The lower of two plates that close a walking robot's body. Datum: body centre, y rearward, mm. Dry indoor use; 1,000 a year.

- Six servos, 20 wide, stand on it with axes at (±59, ±123) and (±91, 0). The corner ones point 45° outward, the middle ones straight out. Each has M2 threads 12.5 and 27.5 inboard of its axis, ±7 across, and a 20 mm horn on the axis.
- Panel screws, M2.5: (±48.5, ±47), (±48.5, ±77), (±15, ±103). Panels' outer faces: x ±55, y ±114.5.
- Battery clamp screws, M2.5: (±26.4, −40), (±26.4, 4).
- Pressed-in nuts (±32.5, −58), (±32.5, 66) and standoffs (±32.5, 45.5), (±32.5, 86.5), shanks 4.2.
- A 105 × 34 battery centred on (0, −18) passes from below; fingers reach plugs behind it, to y 94.
- A screwdriver passes at (0, −82).
- Each middle servo pulls 34 N in the plate's plane; every servo twists by up to 2 N·m about its axis.

Everything that meets this plate lies in one plane, and so does its main load, so it stays flat: 1.5 mm aluminium 5052, laser-cut and anodised. The 34 N at a middle servo spreads over four M2 screws, 8.5 N each; the twist adds at most 2/(4 × 0.0103) = 49 N each.

Six lobes, 22 mm wide, reach out under the 20 mm servos. They stop 6 mm short of the axes and are notched to a 10.5 mm radius, which clears the horn by 0.5 mm.

The battery's opening is 36 mm wide, 1 mm more than the pack on each side. Behind the pack, from y 36 to 94, it widens to 54 mm so that fingers reach the plugs. Keeping the front part narrow leaves metal for the clamp's screws at x ±26.4.

Screw holes are 2.4 mm for M2 and 2.9 mm for M2.5; the pressed-in nuts and standoffs get 4.2 mm. An 8 mm hole at the front lets the screwdriver through.

CAD program (CadQuery, mm):

```python
"""Belly plate; x and y from the body's centre, z = 0 on the plate's underside."""

from math import radians, tan
import cadquery as cq

T, BEND_R = 1.5, 1.5
BEND_OUT = BEND_R + T
WINDOW_R = 3
M2_CLEAR = 2.4
M25_CLEAR = 2.9
CLINCH_HOLE = 4.2
HIP_X, HIP_Y, MID_HIP_X, SPLAY = 59, 123, 91, 45
HIPS = {
    "left front": (HIP_X, -HIP_Y, -SPLAY),
    "left middle": (MID_HIP_X, 0, 0),
    "left rear": (HIP_X, HIP_Y, SPLAY),
    "right rear": (-HIP_X, HIP_Y, 180 - SPLAY),
    "right middle": (-MID_HIP_X, 0, 180),
    "right front": (-HIP_X, -HIP_Y, 180 + SPLAY),
}
IDLER_HOLES = [(x, y) for x in (-12.5, -27.5) for y in (-7, 7)]
HORN_NOTCH_R = 10.5
BODY_X, BODY_Y, LOBE_HALF, LOBE_END, LOBE_ROOT, LOBE_R = 55, 113, 11, 6, 38, 1.5
SIDE_PANEL_Y = 62
SIDE_SCREW_PITCH = 30
SIDE_SCREW_IN = 6.5
END_SCREW_PITCH = 30
END_SCREW_IN = 11.5
END_FACE = BODY_Y + T
PACK_W = 34
PACK_PLAY = 0.4
PACK_Y = -18
CLAMP_SCREW_OUT = 6
CLAMP_SCREW_PITCH = 44
HATCHWAY_W, HATCHWAY_FRONT, BAY_W, BAY_FRONT, BAY_BACK = 36, -72, 54, 36, 94
HATCH_SCREW_X = 32.5
HATCH_SCREW_Y = (-58, 66)
DRIVER_HOLE = 8
POWER_W = 72
POWER_L = 48
POWER_Y = 66
POWER_HOLE_IN = 3.5
POWER_HOLES = [(x * (POWER_W / 2 - POWER_HOLE_IN), y * (POWER_L / 2 - POWER_HOLE_IN)) for x in (1, -1) for y in (1, -1)]
PAN_Y = -82


def mirrored(half):
    """A closed outline from its half on +x."""
    return half + [(-x, y) for x, y in reversed(half) if x]


def placed(station, x, y):
    """A station's point in the plate's frame."""
    return (station * cq.Location((x, y, 0))).toTuple()[0][:2]


STATIONS = [cq.Location((x, y, 0), (0, 0, 1), angle) for x, y, angle in HIPS.values()]
PANEL_SCREWS = [(x * (BODY_X - SIDE_SCREW_IN), y * SIDE_PANEL_Y + k * SIDE_SCREW_PITCH / 2) for x in (1, -1) for y in (1, -1) for k in (1, -1)]
PANEL_SCREWS += [(x * END_SCREW_PITCH / 2, y * (END_FACE - END_SCREW_IN)) for x in (1, -1) for y in (1, -1)]


def body_plate(servo_holes):
    """The plate: six lobes, each notched for a horn, and the holes for servos and panels."""
    corner = cq.Location((HIP_X, HIP_Y, 0), (0, 0, 1), SPLAY)
    near, far = (placed(corner, -LOBE_END, side * LOBE_HALF) for side in (-1, 1))
    slope, lobe_x = tan(radians(SPLAY)), MID_HIP_X - LOBE_END
    quarter = [
        (lobe_x, LOBE_HALF),
        (BODY_X + LOBE_ROOT - LOBE_HALF, LOBE_HALF),
        (BODY_X, LOBE_ROOT),
        (BODY_X, near[1] - (near[0] - BODY_X) * slope),
        near,
        far,
        (far[0] - (far[1] - BODY_Y) / slope, BODY_Y),
    ]
    half = [(x, -y) for x, y in reversed(quarter)] + quarter
    return (
        cq.Workplane("XY")
        .polyline(mirrored(half))
        .close()
        .extrude(T)
        .edges("|Z")
        .fillet(LOBE_R)
        .pushPoints([(x, y) for x, y, _ in HIPS.values()])
        .circle(HORN_NOTCH_R)
        .cutBlind(T)
        .pushPoints([placed(station, x, y) for station in STATIONS for x, y in servo_holes])
        .circle(M2_CLEAR / 2)
        .cutBlind(T)
        .pushPoints(PANEL_SCREWS)
        .circle(M25_CLEAR / 2)
        .cutBlind(T)
    )


HATCH_SCREWS = [(side * HATCH_SCREW_X, y) for side in (1, -1) for y in HATCH_SCREW_Y]
CLAMP_SCREWS = [(x * (PACK_W / 2 + PACK_PLAY + BEND_OUT + CLAMP_SCREW_OUT), PACK_Y + y * CLAMP_SCREW_PITCH / 2) for x in (1, -1) for y in (1, -1)]

window = (
    cq.Workplane("XY")
    .polyline(mirrored([(HATCHWAY_W / 2, HATCHWAY_FRONT), (HATCHWAY_W / 2, BAY_FRONT), (BAY_W / 2, BAY_FRONT), (BAY_W / 2, BAY_BACK)]))
    .close()
    .extrude(T)
    .edges("|Z")
    .fillet(WINDOW_R)
)

belly = (
    body_plate(IDLER_HOLES)
    .cut(window)
    .pushPoints(CLAMP_SCREWS)
    .circle(M25_CLEAR / 2)
    .cutBlind(T)
    .pushPoints(HATCH_SCREWS + [(x, POWER_Y + y) for x, y in POWER_HOLES])
    .circle(CLINCH_HOLE / 2)
    .cutBlind(T)
    .pushPoints([(0, PAN_Y)])
    .circle(DRIVER_HOLE / 2)  # the screwdriver's way through
    .cutBlind(T)
)

result = belly
```
